A soft tube, pushed over a rigid pipe in a pool cleaner, needs something round it to keep it there. Positions are from the soft tube's end.

- The pipe is 26 mm outside. Near its nose it has a bead of 26.6 mm, which must pass under this part and comes to rest 12 mm from the soft tube's end. The soft wall on it is 2.7 mm thick in a groove of 31.4 mm diameter, 6 mm wide, with its middle 7.5 mm from the end. The shoulders beside the groove are 33.2 mm across.
- This part goes on first; the pipe is then pushed in by hand, wet.
- The joint must hold 50 N when the tube is used to pull the pipe out.
- The joined parts pass through a 34.6 mm bore.
- It stays in chlorinated water, must not cut the soft tube, and comes off by hand to be used again on a new one.
- Quantity: 20,000 a year.

A plain closed ring is enough, because the soft tube can be folded through it. It needs no screw or clip that could scratch the tube. But sharp end edges could cut the tube, as those of the bore would press 0.3 mm into the soft wall. So all four are rounded by 0.5 mm, which opens the bore to 31.7 mm at its very ends, wider than the groove. Flash on the parting line in the bore could cut too: the drawing allows none there, and any that forms is trimmed off. I mould it in PP, which stands chlorine.

The bore is 30.4 mm in a 31.4 mm groove, so it squeezes the 2.7 mm wall by 0.5 mm all round once the pipe is in. The pipe's bead squeezes it by 0.8 mm as it passes, and then sits behind the ring. More squeeze would hold better but make the pipe harder to push in by hand. Whether this holds 50 N is to be tested.

Outside it is 33.8 mm, which leaves 0.4 mm on each side in the 34.6 mm bore. It is 5.6 mm wide, 0.2 mm short of the groove at either end, and the shoulders keep it in place.

The mould parts at the middle, where the ring is thickest at 1.7 mm. Both faces fall away from there, so the bore widens to 30.7 mm where its end rounds begin, which eases it onto the tube.

The model, in CadQuery:

```python
"""Retaining ring. Z runs along the soft tube, whose end is at z = 134; the ring's middle is at z = 126.5."""

import cadquery as cq

KEEPER_S = (123.5, 129.5)
KEEPER_R = (15.2, 16.9)
KEEPER_ROUND = 0.5  # of the end edges, so that they don't cut the soft tube

(r0, r1), (s0, s1) = KEEPER_R, (KEEPER_S[0] + 0.2, KEEPER_S[1] - 0.2)

# the mould parts at the middle; no flash is allowed in the bore
result = (
    cq.Workplane("XZ")
    .polyline([
        (r0 + 0.2, s0),
        (r1 - 0.1, s0),
        (r1, (s0 + s1) / 2),
        (r1 - 0.1, s1),
        (r0 + 0.2, s1),
        (r0, (s0 + s1) / 2),
    ])
    .close()
    .revolve(360, (0, 0, 0), (0, 1, 0))
    .faces("|Z")
    .edges()
    .fillet(KEEPER_ROUND)
)
```
